- The cover of a robot's upper arm. It goes on from the top end, after the joints are fitted.
- Datum: x up the arm from the shoulder roll axis, z forward.
- Beam inside: y ±30, z ±42, up to x = 165, with M4 threads in both faces at x = 119, y = ±16.
- Twist joint above it: 83 mm diameter at most, up to x = 254. Its 60 mm output turns there, and the next link starts at x = 263.
- Cables behind the beam reach z = -57.
- Round the roll axis, the arm's drum is 48.5 mm in radius. Shoulder covers fill the space in front and behind it, beyond z = ±43, up to x = 56.
- The arm rolls 200° in the shoulder. The shoulder's neck, to one side, has a flat wall 67 mm from the roll axis, and the sleeve's lower end swings past it.
- A round 22 mm plug sits in the front at x = 238, y = 16.
- A band, 26 mm wide, slides on from the top and is glued round the sleeve at x = 119. It covers the screws, so their heads stay below the skin.
- Knocks from people and door frames, indoors.
- 60 a year.

One printed resin tube with 2 mm walls covers the arm without a long seam. It is open below, so it slides down over the twist joint and the beam.

The section is 106 mm wide. In front it ends at z = 48, just over the beam; behind it goes to z = -66, because the cables need 57 mm. The front corners are cut at a slant but still clear the 83 mm joint.

The top closes at x = 262, 1 mm below the next link, with an 84 mm opening round the turning output. Below x = 58 the front and back are cut away for the shoulder covers. Only two side skirts remain, flat inside at y = ±51, which leaves 2.5 mm to the drum; a curve of 50.9 mm radius trims their slanted front edges. Raised pads take the knocks. Their lower corners swing at 65.7 mm from the roll axis, 1.3 mm clear of the neck's wall.

Four screw wells stand on the beam's faces. Each has a 3 mm floor under the head.

The part in CadQuery (millimetres):

```python
"""Upper arm sleeve. It slides down over the twist joint; its skirts carry the pads beside the roll joint."""

import cadquery as cq

SHOULDER_Z = 482
TWIST_Z = 745
CLEAR = {2.5: 2.9, 3: 3.4, 4: 4.5, 5: 5.5, 6: 6.6, 8: 9}
WELL = {3: 7.6, 4: 8.6}  # room in a shell for a button head on its spring washer
BODY_W = 42
BAND_X = 119
SLEEVE_SCREWS = [(BAND_X, y) for y in (-16, 16)]
SLEEVE_HALF, SLEEVE_FRONT, SLEEVE_BACK, PLUG_AT = 53, 48, -66, (238, 16)
LIMB_WALL = 2


def side(x):
    """Workplane across the arm: (y, z); it extrudes up the arm."""
    return cq.Workplane("YZ", origin=(x, 0, 0))


def level(z):
    return cq.Workplane("XY", origin=(0, 0, z))


def both(half):
    """The whole of an outline whose half at positive x is given."""
    return [*half, *[(-x, y) for x, y in reversed(half)]]


def box(x, y, z):
    """A block between pairs of coordinates."""
    return cq.Workplane("XY", origin=(sum(x) / 2, sum(y) / 2, sum(z) / 2)).box(
        abs(x[1] - x[0]), abs(y[1] - y[0]), abs(z[1] - z[0])
    )


def sleeve_section(x, length, grow=0):
    """A solid length of the sleeve's section, from x up the arm."""
    corners = both([(32, SLEEVE_BACK), (SLEEVE_HALF, SLEEVE_BACK + 14), (SLEEVE_HALF, 14), (34, SLEEVE_FRONT)])
    section = side(x).polyline(corners).close()
    if grow:
        section = section.offset2D(grow, "intersection")
    return section.extrude(length).edges("|X").fillet(3 + grow)


def underside(z):
    """A face that looks along -Z; sketches on it are (x, -y)."""
    return cq.Workplane(cq.Plane((0, 0, z), (1, 0, 0), (0, 0, -1)))


def flank(s, x, y, z):
    """Workplane on the side s of the sleeve, centred on a point; it extrudes outwards."""
    return cq.Workplane(cq.Plane((x, s * y, z), (1, 0, 0), (0, s, 0)))


def wells(body, face, spots, length):
    """Tubular screw wells that stand on the beam's face in this plane."""
    return (
        body.union(face.pushPoints(spots).circle(13 / 2).extrude(length))
        .cut(face.pushPoints(spots).circle(CLEAR[4] / 2).extrude(3))
        .cut(face.workplane(offset=3).pushPoints(spots).circle(WELL[4] / 2).extrude(length + 5))
    )


top = TWIST_Z - SHOULDER_Z - 1

sleeve = sleeve_section(-30, top + 30).faces(">X").edges().chamfer(2)
sleeve = sleeve.cut(sleeve_section(-31, top + 27, -LIMB_WALL))
sleeve = sleeve.cut(side(top - 5).circle(84 / 2).extrude(10))
for z in ((BODY_W - 0.5, 70), (-BODY_W + 0.5, -70)):
    sleeve = sleeve.cut(box((-40, 58), (-60, 60), z))
sleeve = sleeve.cut(box((-40, 58), (-42, 42), (-70, 70)))
sleeve = sleeve.cut(level(-70).center(SLEEVE_HALF - 102, 0).slot2D(200, 2 * SLEEVE_HALF - 4.2).extrude(140))

for s in (-1, 1):
    sleeve = sleeve.union(flank(s, -1, SLEEVE_HALF - 1, -14).rect(56, 54).extrude(7).edges("|Y").fillet(6))
    for z in (-1, -27):
        sleeve = sleeve.cut(flank(s, -3, SLEEVE_HALF + 4.5, z).rect(25, 21).extrude(3).edges("|Y").fillet(2))
    sleeve = sleeve.cut(flank(s, 243, SLEEVE_HALF - 0.8, -19).rect(22, 50).extrude(3).edges("|Y").fillet(3))
    sleeve = sleeve.cut(flank(s, 161, SLEEVE_HALF - 0.7, -10).circle(46 / 2).circle(42 / 2).extrude(1.7))
    for k in (-1, 0, 1):
        sleeve = sleeve.cut(
            flank(s, 161 + 4 * k, SLEEVE_HALF + 2, -10 - 7 * k).slot2D(26 - 8 * abs(k), 3.5, -30 * s).extrude(-5)
        )
    sleeve = sleeve.cut(box((60, 211), (s * 30, s * 31.2), (SLEEVE_FRONT - 0.7, 50)))
sleeve = sleeve.cut(box((211, 212.2), (-31.2, 31.2), (SLEEVE_FRONT - 0.7, 50)))
sleeve = sleeve.cut(level(SLEEVE_FRONT).center(*PLUG_AT).circle(22.5 / 2).extrude(-4))

for face, skin in ((level(BODY_W), SLEEVE_FRONT), (underside(-BODY_W), -SLEEVE_BACK)):
    sleeve = wells(sleeve, face, SLEEVE_SCREWS, skin - BODY_W - 1)

result = sleeve
```
